- Keeps a circuit board from touching the metal case and motor above it. Origin: the motor's axis; x along the case.
- The case's flat underside presses on the board with this part between. The motor's rear is 0.3 mm higher.
- The case's broad metal face lies over the board from x −9.55 to its rounded end: radius 8.6 mm, centred at x 1.95.
- Past x −9.55 the case has, level with that face, a rim over the board's edge, 0.35 mm wide and wider in the corners next to the face, and a pedestal over the corner at x below −20.75, y below −2.4.
- Two M1.6 screws pass at x −7.55, y ±6.5.
- Five motor pins of 0.5 mm pass at y 6, spaced 1.6 mm, the middle one at x 0.
- A sensor chip, 3 × 3 × 0.8 mm, stands up from the board at the origin, into a 6.5 mm recess of the motor.
- 12 V; the winding may reach 120 °C. 1,500 pieces a year.

Twelve volts needs only a thin barrier, and any thickness here also moves the sensor chip away from its magnet. PET film of 0.1 mm does both jobs. It is cut by laser, so the outline needs no die.

The film follows the board's rounded end at 8.6 mm radius and stops straight at x −9.55, where the broad metal face above the board ends. It leaves the case's rim and pedestal past that line uncovered, only 0.1 mm above the board, which can bow that much and touch them. Covering them would take a slender strip of film round the board's end, easily creased or caught as the board goes in. So the board's designer is asked to keep its upper side free of copper and parts under both, and for 0.3 mm around them: along the rim that is 0.65 mm in from the board's edge, and more in the corners. The board may still touch the case there, but only with bare laminate, which doesn't conduct. The screws that hold the board clamp it through two 1.8 mm holes, so it needs no adhesive.

A 7 mm hole lets the chip through and leaves the motor's recess open. The five pins share one slot, 1.4 mm wide and 7.8 mm long. Separate holes at 1.6 mm spacing would leave thin bridges and make the pins harder to thread. Between hole and slot 1.8 mm of film remains.

The part in CadQuery (millimetres):

```python
"""Insulating film. x 0 is the middle of the board; the motor's axis, the brief's origin, is at x 8.35."""

import cadquery as cq

OUTPUT_X = -10.3
CLEAR_D = 1.8
OVAL_SPAN = -2 * OUTPUT_X
FINE = 0.3
COARSE = 0.4
MOTOR_SHIFT = 0.55
COARSE_SHIFT = 0.4
MOTOR_PINION, FIRST_WHEEL = (FINE, 8, MOTOR_SHIFT), (FINE, 47, -MOTOR_SHIFT)
THIRD_PINION, OUTPUT_WHEEL = (COARSE, 13, COARSE_SHIFT), (COARSE, 39, -COARSE_SHIFT)
CENTRE_X = OUTPUT_X + COARSE * (THIRD_PINION[1] + OUTPUT_WHEEL[1]) / 2
MOTOR_X = CENTRE_X + FINE * (MOTOR_PINION[1] + FIRST_WHEEL[1]) / 2
TERMINAL_COUNT, TERMINAL_PITCH, TERMINAL_Y = 5, 1.6, 6  # pins that are soldered through the board: three phases and the winding's thermistor
CAVITY_END_X = -1.2
BOARD_R = 8.6
FILM_T = 0.1
FILM_HOLE_D = 7
FILM_SLOT_W = 1.4
BOARD_SCREW_X, BOARD_SCREW_PITCH = 0.8, 13
BOARD_SCREWS = [(BOARD_SCREW_X, s * BOARD_SCREW_PITCH / 2) for s in (-1, 1)]
TERMINALS = [(MOTOR_X + (k - (TERMINAL_COUNT - 1) / 2) * TERMINAL_PITCH, TERMINAL_Y) for k in range(TERMINAL_COUNT)]


film = (
    cq.Workplane("XY")
    .moveTo(CAVITY_END_X, -BOARD_R)
    .lineTo(OVAL_SPAN / 2, -BOARD_R)
    .threePointArc((OVAL_SPAN / 2 + BOARD_R, 0), (OVAL_SPAN / 2, BOARD_R))
    .lineTo(CAVITY_END_X, BOARD_R)
    .close()
    .moveTo(MOTOR_X, 0)
    .circle(FILM_HOLE_D / 2)
    .moveTo(MOTOR_X, TERMINAL_Y)
    .slot2D(TERMINALS[-1][0] - TERMINALS[0][0] + FILM_SLOT_W, FILM_SLOT_W)
    .pushPoints(BOARD_SCREWS)
    .circle(CLEAR_D / 2)
    .extrude(FILM_T)
)

result = film
```
